Needed: the tyre for a 320 g indoor robot car that climbs mats 1.5 mm thick and ramps of 1 in 30. Two per car, 12,000 a year. Sizes in mm from the wheel's middle plane.

- The axle runs 21 above the floor.
- The hub's rim is 27 diameter, from 6.7 outside the plane to 8.7 inside it. Between 4.5 either side, a ring rises to 29.6 and ribs to 29.3.
- The deck's edge is 12 inboard of the plane; the car's outline is 11.5 outboard.
- Each tyre carries 1.6 N and should grip with a friction of about 0.8.
- It stays on by itself, and an apprentice can change it by hand.

With the axle at 21 mm, the tyre is 42 mm across. It is 19 mm wide, which leaves 2.5 mm to the deck. Natural rubber gives the grip and the stretch that the rest depends on.

Two beads with a 26.2 mm bore stretch 3% onto the 27 mm rim, and their inner faces sit against the hub's ring and ribs. Nothing else holds the tyre, so it pulls off by hand. Between the beads it is hollow, with a 2.6 mm wall that can give under a load of only 1.6 N.

The tread has two rows of 20 blocks, staggered by half a block, with grooves 0.9 mm deep. A shallow groove runs round the middle, and the two mould plates part there, so no flash stands on the tread. The tyre is pressed round a loose mandrel and stretched off it; the bore has to open by about 40%, which rubber allows.

The part in build123d (millimetres):

```python
"""Tyre."""

from build123d import *

WHEEL_D = 42
WHEEL_W = 19
RIM_R = 13.5
RIM_HALF = 6.7
BEAD_Z = 4.5
BEAD_RIB_R = 14.8
TYRE_MOUTH_R, SHOULDER_R = 15, 3.2
TYRE_WALL, TYRE_STRETCH = 2.6, 0.4
BLOCKS, GROOVE_DEEP, GROOVE_ARC, CENTRE_GROOVE = 20, 0.9, 4.5, 0.8


def tyre_outline(inset):
    """Half a section through the tyre's tread and sidewalls, so far under its skin."""
    with BuildSketch(Plane.XZ) as outline:
        Rectangle(WHEEL_D / 2 - inset, WHEEL_W - 2 * inset, align=(Align.MIN, Align.CENTER))
        fillet(outline.vertices().group_by(Axis.X)[-1], SHOULDER_R - inset)
    return outline.sketch


bore, side, inside = RIM_R - TYRE_STRETCH, WHEEL_W / 2, WHEEL_D / 2 - TYRE_WALL
hollow = [(bore, BEAD_Z), (BEAD_RIB_R, BEAD_Z), (TYRE_MOUTH_R + 1.4, side - TYRE_WALL), (inside - 0.7, side - TYRE_WALL), (inside, side - TYRE_WALL - 0.7)]
mouth = [(0, side), (TYRE_MOUTH_R, side), (bore, RIM_HALF)]
with BuildPart() as grooves:
    with BuildSketch(Plane.XZ):
        with Locations((WHEEL_D / 2 - SHOULDER_R + 0.4, 0)):
            Rectangle(SHOULDER_R, side + 1, align=(Align.MIN, Align.MIN))
    revolve(axis=Axis.Z, revolution_arc=GROOVE_ARC)
    revolve(tyre_outline(GROOVE_DEEP), axis=Axis.Z, mode=Mode.SUBTRACT)
with BuildPart() as tyre:
    revolve(tyre_outline(0), axis=Axis.Z)
    with BuildSketch(Plane.XZ):
        Polygon(*[(r, -z) for r, z in mouth + hollow], *(mouth + hollow)[::-1], align=None)
        with Locations((WHEEL_D / 2, 0)):
            Rectangle(GROOVE_DEEP, CENTRE_GROOVE)
    revolve(axis=Axis.Z, mode=Mode.SUBTRACT)
    with PolarLocations(0, BLOCKS):
        add(grooves.part, mode=Mode.SUBTRACT)
    with PolarLocations(0, BLOCKS, start_angle=180 / BLOCKS + GROOVE_ARC):  # the second row, half a block on
        add(grooves.part, rotation=(180, 0, 0), mode=Mode.SUBTRACT)

result = tyre.part
```
